This is the left front leg of a vertical-landing drone, 100 a year, and it must spring under 400 N upward at the foot when the aircraft touches down on wet grass or stones. Take as datum the middle of its inner end, in a slot 35.6 mm wide that slopes 22° down and outward, in a plane that leans 17.5° forward toward the foot: an 8 mm spacer passes through it 13 mm along, where a 20 mm rubber buffer presses from below, and it rocks by up to 14° on a crest 56 mm along, with 6 mm of height there. The foot meets level ground 158 mm outboard, 209 mm below and 66 mm ahead of the datum.

One strip can be tab, spring and foot. I cut it by laser from 5 mm aluminium 7075-T6, for its high yield stress, roll the knee and paint it.

The tab is 35 mm wide and stays straight for 64 mm, past the crest, so that it rocks on a flat face. Its slot is 11 × 8.4 mm, long along the leg, because the tab shifts on the spacer as it rocks. The knee then turns 47° on a 70 mm radius.

At the crest the foot's arm is 106 mm: 400 N × 0.95 × 106 mm / 146 mm³ = 276 MPa. The foot spreads as the leg gives, and I estimate 470 MPa at the end of travel. That is near yield and must be drop tested.

Bending falls toward the ground, so the shin tapers to 24 mm. Its end is cut to lie level on the floor. Both edges bow 4 mm forward.

CAD program (build123d, mm):

```python
"""Leg left.

Drawn before it leans: x forward, y outboard, z up. The datum, the middle of the inner end, is at (0, 37, 24).
LEG_FRAME leans the leg 17.5 degrees and sets it in the aircraft, where the floor is z = 0; it serves only to find the shin's length.
"""

import math
from functools import cache
from build123d import *

CUT = Mode.SUBTRACT
LEG_FRAME = Pos(234, 0, 186) * Rot(0, -17.5, 0)
LEG_START, LEG_TAB, LEG_RADIUS, LEG_ANGLES = (37, 24), 64, 70, (22, 69)
LEG_THICK, LEG_WIDTH, FOOT_WIDTH, LEG_BOW = 5, 35, 24, 4
LEG_BOLT_AT = 13
LEG_SLOT = (11, 8.4)


def steps(a, b, count):
    return [a + (b - a) * k / count for k in range(count + 1)]


def spot(place, *point):
    return (place * Pos(*point)).position


def facing(origin, z, x=None):
    return Location(Plane(Vector(origin), x_dir=x, z_dir=z))


def mirrored(left):
    with BuildPart() as part:
        add(left)
        mirror(about=Plane.XZ, mode=Mode.REPLACE)
    return part.part


def leg_point(along, out=0.0):
    """y and z in the leg's frame, so far along its centre line and so far outside it."""
    a0, a1 = map(math.radians, LEG_ANGLES)
    a = min(a0 + max(along - LEG_TAB, 0) / LEG_RADIUS, a1)
    tab, shin = min(along, LEG_TAB), max(along - LEG_KNEE, 0)
    return (LEG_START[0] + tab * math.cos(a0) + LEG_RADIUS * (math.sin(a) - math.sin(a0)) + shin * math.cos(a1) + out * math.sin(a),
            LEG_START[1] - tab * math.sin(a0) + LEG_RADIUS * (math.cos(a) - math.cos(a0)) - shin * math.sin(a1) + out * math.cos(a))


def leg_plane(along):
    """On the leg's middle plane: x forward, y down the leg, z outward."""
    here, outside = Vector(0, *leg_point(along)), Vector(0, *leg_point(along, 1))
    return facing(here, outside - here, (1, 0, 0))


def shin_length(x):
    """From the knee to the floor, along the leg's inner face at x."""
    top, next_mm = (spot(LEG_FRAME * leg_plane(LEG_KNEE), x, y, -LEG_THICK / 2).Z for y in (0, 1))
    return top / (top - next_mm)


LEG_KNEE = LEG_TAB + LEG_RADIUS * math.radians(LEG_ANGLES[1] - LEG_ANGLES[0])
LEG_SLOT_AT = LEG_BOLT_AT - (LEG_SLOT[0] - LEG_SLOT[1]) / 2  # at rest the spacer stands at its outer end
SHIN = [(LEG_WIDTH / 2, 0), (FOOT_WIDTH / 2, shin_length(FOOT_WIDTH / 2)), (-FOOT_WIDTH / 2, shin_length(-FOOT_WIDTH / 2)), (-LEG_WIDTH / 2, 0)]


def shin():
    with BuildSketch() as sketch:
        with BuildLine():
            for top, foot in (SHIN[:2], SHIN[:1:-1]):  # both edges bow forward, like a sabre
                SagittaArc(top, foot, -LEG_BOW)
            Line(*SHIN[1:3])
            Line(*SHIN[::3])
        make_face()
        fillet(sketch.vertices().sort_by(Axis.Y)[-2:], 2)
    return sketch.sketch


@cache
def make_leg(side=1):
    if side < 0:
        return mirrored(make_leg(1))
    with BuildPart() as part:
        with BuildSketch(Plane.YZ):
            with BuildLine():
                for out in (-LEG_THICK / 2, LEG_THICK / 2):
                    Line(leg_point(0, out), leg_point(LEG_TAB, out))
                    ThreePointArc(*(leg_point(s, out) for s in steps(LEG_TAB, LEG_KNEE, 2)))
                for s in (0, LEG_KNEE):
                    Line(leg_point(s, -LEG_THICK / 2), leg_point(s, LEG_THICK / 2))
            make_face()
        extrude(amount=LEG_WIDTH / 2, both=True)
        with BuildSketch(Plane(leg_plane(LEG_KNEE))):
            add(shin())
        extrude(amount=LEG_THICK / 2, both=True)
        with BuildSketch(Plane(leg_plane(LEG_SLOT_AT))):
            SlotOverall(*LEG_SLOT, rotation=90)
        extrude(amount=LEG_THICK, both=True, mode=CUT)
    return part.part


result = make_leg(1)
```
